This is the backbone of a cradle that carries plywood sheets on edge and swings them level. Heights are from its lower ends.

- Two parallel sides, 254 mm apart on their axes, joined at the top.
- A ledge is welded to the front of the lower ends. It carries 1,466 N along the sides, centred 34 mm in front of their axes, and all of it may fall on one side.
- A cross tube between the sides at 558 mm, and a flat plate 260 mm wide across their rear from 545 to 754 mm, are welded on.
- The sheet lies on the front. Its middle is 612 mm up and must be supported with room to spare when level.
- The top is the hand grip. It needs at least 70 mm between sheet and tube, and must not stand in front of the sheet's plane.
- At most 1,000 mm tall.
- Outdoors; 4,000 a year.

A single bent tube gives both sides and the grip without a joint under the hand. I choose mild steel, 25.4 x 1.2 mm, which is comfortable to hold. The ledge's offset load, all on one side, gives 1,466 x 34 = 50 N m, or 95 MPa on 527 mm³.

The sides run straight to about 775 mm, well above the sheet's middle. There they bend 37 degrees rearward, which carries the grip 90 mm behind the sides' axes. That leaves about 90 mm between sheet and grip, and when the cradle is level the grip hangs below the sheet. The whole stands about 923 mm tall.

It is made on a CNC tube bender. The 37 degree bends have a radius of 50 mm, about two diameters, and the grip's corners 80 mm. Some 52 mm of straight tube remains between them for the clamp. Powder coat goes on after the cradle is welded.

The part in FreeCAD (millimetres):

```python
"""Hoop."""

import FreeCAD as App
import Part
from FreeCAD import Vector
from math import cos, radians, sin, tan

HOOP_D, HOOP_WALL, KNEE_R, GRIP_R = 25.4, 1.2, 50, 80
HOOP_X = 127
HOOP_FOOT = 125.5
HOOP_KNEE = 917
GRIP_ANGLE, GRIP_L = 37, 149


def turned(point, angle, about=(0, 0)):
    """A (v, w) point turned the way the cradle tilts: top rearward."""
    v, w, a = point[0] - about[0], point[1] - about[1], radians(angle)
    return about[0] + v * cos(a) + w * sin(a), about[1] - v * sin(a) + w * cos(a)


knee = HOOP_KNEE - HOOP_FOOT
grip = turned((0, knee + GRIP_L), GRIP_ANGLE, (0, knee))
side = [(0, 0), (0, knee), grip]
path = [(-HOOP_X, *point) for point in side] + [(HOOP_X, *point) for point in reversed(side)]
corners = [Vector(*point) for point in path]
edges = []
last = corners[0]
for before, corner, after, radius in zip(corners, corners[1:], corners[2:], (KNEE_R, GRIP_R, GRIP_R, KNEE_R)):
    way_in, way_out = (corner - before).normalize(), (after - corner).normalize()
    half = way_in.getAngle(way_out) / 2
    setback = radius * tan(half)
    start, end = corner - way_in * setback, corner + way_out * setback
    middle = corner + (way_out - way_in).normalize() * (radius / cos(half) - radius)
    edges.append(Part.LineSegment(last, start).toShape())
    edges.append(Part.Arc(start, middle, end).toShape())
    last = end
edges.append(Part.LineSegment(last, corners[-1]).toShape())
spine = Part.Wire(edges)


def rod(radius):
    """A solid round rod along the hoop."""
    profile = Part.Wire([Part.makeCircle(radius, corners[0], Vector(0, 0, 1))])
    return spine.makePipeShell([profile], True, False)


hoop = rod(HOOP_D / 2).cut(rod(HOOP_D / 2 - HOOP_WALL))

result = hoop
Part.show(result)
```
